A magnet rotor needs a place at each end for small balancing weights, and something that holds its stacked core together. Design one ring for both ends: two a motor, 40,000 a year.

Take the core's end face as datum. The core is 64 mm across, and the magnets on it reach 72 mm but stop 1 mm short of that face. The shaft there is 36.04 mm, steel, and the ring must stay put on it by itself at up to 100 °C. At the front, a collar on the shaft leaves exactly 3 mm for the ring. Stay within 72 mm diameter. The rotor turns at up to 2000 rpm. Corrections come in steps of about 8 g mm, at any angle. The ring must not draw flux from the magnets.

A steel ring would short part of the magnets' flux at their ends, so I choose brass, C260, which blanks well from 3 mm strip.

The bore is finished to 35.97, a press of 0.07 mm on the shaft. Brass outgrows steel by about 0.023 mm here over 80 K, so the ring still grips at 100 °C. A 0.4 mm chamfer on one side of the bore starts it on the shaft.

Ten holes of 4 mm lie on a 52 mm circle. One hole filled with brass holds 0.32 g at radius 26, or about 8 g mm, and filling two neighbours sets angles in between. The outside is 66 mm. That covers the core's 64 so the ring bears on the face right out to its edge, and it stays inside the magnets' 72.

The part in build123d (millimetres):

```python
"""Balance ring. Its holes take the balancing weights.

z = 0 is the chamfered face, which goes onto the shaft first: it meets the core at the rear end, and the collar at the front.
"""

from build123d import *

PRESS = 0.04
POLES = 10
CORE_BORE = 36
RING_D, RING_T, RING_HOLE, RING_CIRCLE, RING_EDGE, RING_PRESS = 66, 3, 4, 52, 0.4, 0.07  # the rear ring is pressed on until it meets the core, whatever the core's length
RING_BORE = CORE_BORE + PRESS - RING_PRESS
BASE = (Align.CENTER, Align.CENTER, Align.MIN)
CUT = Mode.SUBTRACT


def half_section(points):
    """A closed (radius, z) outline, ready to revolve about Z."""
    with BuildSketch(Plane.XZ) as section:
        with BuildLine():
            Polyline(*points, close=True)
        make_face()
    return section.sketch


bore, edge = RING_BORE / 2, RING_EDGE
with BuildPart() as ring:
    revolve(half_section([(bore + edge, 0), (RING_D / 2, 0), (RING_D / 2, RING_T), (bore, RING_T), (bore, edge)]), Axis.Z)
    with PolarLocations(RING_CIRCLE / 2, POLES):
        Cylinder(RING_HOLE / 2, RING_T, align=BASE, mode=CUT)

result = ring.part
```
